At the earthed end of a surge arrester's core, one piece must house the spring pack, take the earth stud and anchor the wound glass shell that holds everything pressed.

Heights are from its outer face:
- An M10 × 1.5 stud enters 16.2 mm at the centre. A steel cap is clamped against the face.
- A pressure plate, 42 mm across, has its underside at 35.6 mm and needs a 0.5 mm gap below it. A spigot, 38 mm across and 3 mm long, guides it.
- Under the spigot sits the spring pack, 6.9 mm high and 37.7 mm across its corners. It pushes with 3.6 kN and carries the current.
- The shell is 47 mm outside. It starts 6 mm up; below that, rubber seals on the metal.
- Fault current 16 kA for 0.2 s.

Make 6,000 a year.

The spring pack needs a flat conducting floor, and the stud needs deep threads, so I turn the piece from solid aluminium bar, 42 mm across to match the plate.

It is 35.1 mm high, which leaves the 0.5 mm gap under the plate. The recess is 38.2 mm across, a close guide for the 38 mm spigot. Its depth follows from what goes in: 6.9 + 3 - 0.5 = 9.4 mm. The wall round it is 1.9 mm.

A groove from 6 to 16 mm up, 2.5 mm deep, keys the shell. It lies well below the thin wall of the recess. Its 310 mm² shoulder carries 3.6 kN at under 12 MPa. The lowest 6 mm stays plain for the rubber.

The M10 thread runs 19 mm deep, so the stud has length to spare, and about 2 mm of metal remains between the drill point and the recess.

The model, in build123d:

```python
"""Lower electrode."""

from math import radians, tan
from build123d import *

CAP_Z = -349
CAP_T = 0.8
STUD_D = 10
STUD_PITCH = 1.5
BLOCK_D, BLOCK_H, BLOCKS = 42, 24, 10  # 3 kV a block, with metallised faces
DISC_T = 0.3
SPACER_H = 5  # picked from 1 to 9 in steps of 0.25, to bring each pressed core to length
CORE_TOP_Z, UPPER_ELECTRODE_H = -30, 34
KEY_D, KEY_FROM, KEY_TO = 37, 6, 16  # groove for the shell, from each end of the core
LOWER_THREAD_L = 19
PLATE_T = 3
PLATE_SPIGOT_H = 3
PLATE_GAP = 0.5
SPRING_T = 1.25
SPRING_H = 1.4
SHUNT_T = 0.8
SPRING_ROOM_D = 38.2
DRILL_POINT = 140
CORE_BOTTOM_Z = CAP_Z + CAP_T
STACK_H = BLOCKS * BLOCK_H + 2 * DISC_T
STACK_TOP_Z = CORE_TOP_Z - UPPER_ELECTRODE_H - SPACER_H
STACK_BOTTOM_Z = STACK_TOP_Z - STACK_H
LOWER_ELECTRODE_H = STACK_BOTTOM_Z - PLATE_T - PLATE_GAP - CORE_BOTTOM_Z
PACK_H = 2 * (SPRING_H + SPRING_T)
SHUNT_H = PACK_H + 2 * SHUNT_T
SPRING_ROOM_H = SHUNT_H + PLATE_SPIGOT_H - PLATE_GAP
UP = (Align.CENTER, Align.CENTER, Align.MIN)


def turned(outline, axis=Axis.Z):
    """A solid of revolution from corners (x, z) or (x, z, fillet radius)."""
    with BuildPart() as body:
        with BuildSketch(Plane.XZ) as section:
            with BuildLine():
                Polyline([corner[:2] for corner in outline], close=True)
            make_face()
            for x, z, radius in (corner for corner in outline if len(corner) == 3):
                fillet(section.vertices().sort_by_distance((x, z))[0], radius)
        revolve(axis=axis)
    return body.part


def drill_depth(pitch, thread_l):
    return thread_l + 2 * pitch


def tapped_hole(d, pitch, length):
    """A blind thread down from z = 0, with the tap drill's run-out and point."""
    core, depth = (d - pitch) / 2, drill_depth(pitch, length)
    return turned([(0, 0), (d / 2, 0), (d / 2, -length), (core, -length), (core, -depth),
                   (0, -depth - core / tan(radians(DRILL_POINT / 2)))])


def electrode(height, d, pitch, thread_l):
    """An end of the core: its tapped outer face at z = 0, the stack above it."""
    with BuildPart() as end:
        Cylinder(BLOCK_D / 2, height, align=UP)
        with Locations((0, 0, KEY_FROM)):
            add(make_washer(KEY_D, BLOCK_D, KEY_TO - KEY_FROM), mode=Mode.SUBTRACT)
        with Locations(-Plane.XY):
            add(tapped_hole(d, pitch, thread_l), mode=Mode.SUBTRACT)
    return end.part


def make_washer(bore, d, height):
    with BuildPart() as washer:
        Cylinder(d / 2, height, align=UP)
        Hole(bore / 2)
    return washer.part


with BuildPart() as end:
    add(electrode(LOWER_ELECTRODE_H, STUD_D, STUD_PITCH, LOWER_THREAD_L))
    with Locations((0, 0, LOWER_ELECTRODE_H)):
        Hole(SPRING_ROOM_D / 2, SPRING_ROOM_H)

result = end.part
```
